In a circuit breaker's mechanism, this lever holds the upper end of the toggle that keeps the contacts closed. When its latch lets go, it swings away and the contacts open. Positions are from its pivot, forward and up; angles rise from forward.

- Pivot: an 18 mm hub, pressed in.
- Toggle anchor: a 10 mm pin, 40 mm from the pivot at 10°. It pushes up with 1.5 kN. Toggle links run on both sides, 8.5 mm apart.
- Latch: a hardened roller, 14 mm in diameter and 8 mm wide, centred 37.5 mm forward and 46 mm up. It blocks the lever's upward swing.
- To trip, the roller moves outward until its centre is at most 69.5 mm from the pivot. The lever then turns 36° under it and must keep it out until it swings back.
- 10,000 operations, greased.
- 3,000 a year.

The anchor pushes at about 38 mm from the pivot and the roller holds at 59 mm, so the latch carries about 1.5 × 38 / 59 = 1.0 kN. On a line 8 mm wide that means some 800 MPa of surface pressure. The lever is therefore laser-cut from 16MnCr5 plate and case-hardened.

It is 8 mm thick, which matches the roller and leaves 0.25 mm to the link on each side.

The roller stands against a nearly radial shoulder. Outside it the edge is an arc of 61 mm radius about the pivot. Once tripped, the roller rides on this arc with its centre at 68 mm, inside its 69.5 mm of travel, and can drop back only when the shoulder has returned. The shoulder's inner corner is rounded to 5 mm.

A tapered arm joins the 18 mm hub hole to the 10 mm anchor hole, with 6 mm of metal round the anchor.

CAD program (OpenSCAD, mm):

```openscad
// Trip lever. Carries the toggle's anchor. The latch roller stands against its shoulder, and rides on its rim once tripped.
// Drawn in its place in the breaker: the pivot is at y = 243, z = 284, not at the origin. y runs forward, z up, and x through the thickness from its middle.

$fn = 96;

function polar(centre, r, angle) = centre + r * [cos(angle), sin(angle)];

PIN_D = 10;
LEVER_T = 8;
HUB_D = 18;
TRIP_PIVOT = [243, 284];
TRIP_RIM = 61;
ANCHOR = polar(TRIP_PIVOT, 40, 10);
LATCH_ROLLER = [280.5, 330];
LATCH_ROLLER_D = 14;
LATCH_FACE = 136;
SHOULDER_R = 5;

touch = polar(LATCH_ROLLER, -LATCH_ROLLER_D / 2, LATCH_FACE);

module disc(d, centre) {
    translate(centre) circle(d = d);
}

// Two round ends and the tangents between them.
module lever(a, ra, b, rb) {
    hull() {
        disc(2 * ra, a);
        disc(2 * rb, b);
    }
}

// The sector between the hub and the rim, with its inner corner rounded at the shoulder.
module sector() {
    intersection() {
        offset(r = -SHOULDER_R) offset(delta = SHOULDER_R)
            polygon([
                polar(TRIP_PIVOT, 13, 135),
                polar(touch, 12, LATCH_FACE + 90),
                polar(touch, 30, LATCH_FACE - 90),
                polar(TRIP_PIVOT, 90, 6),
                polar(ANCHOR, 9, -80),
                TRIP_PIVOT
            ]);
        disc(2 * TRIP_RIM, TRIP_PIVOT, $fn = 360);
    }
}

rotate([90, 0, 90])
    translate([0, 0, -LEVER_T / 2])
        linear_extrude(height = LEVER_T)
            difference() {
                union() {
                    sector();
                    lever(TRIP_PIVOT, 15, ANCHOR, 11);
                }
                disc(HUB_D, TRIP_PIVOT);
                disc(PIN_D, ANCHOR);
            }
```
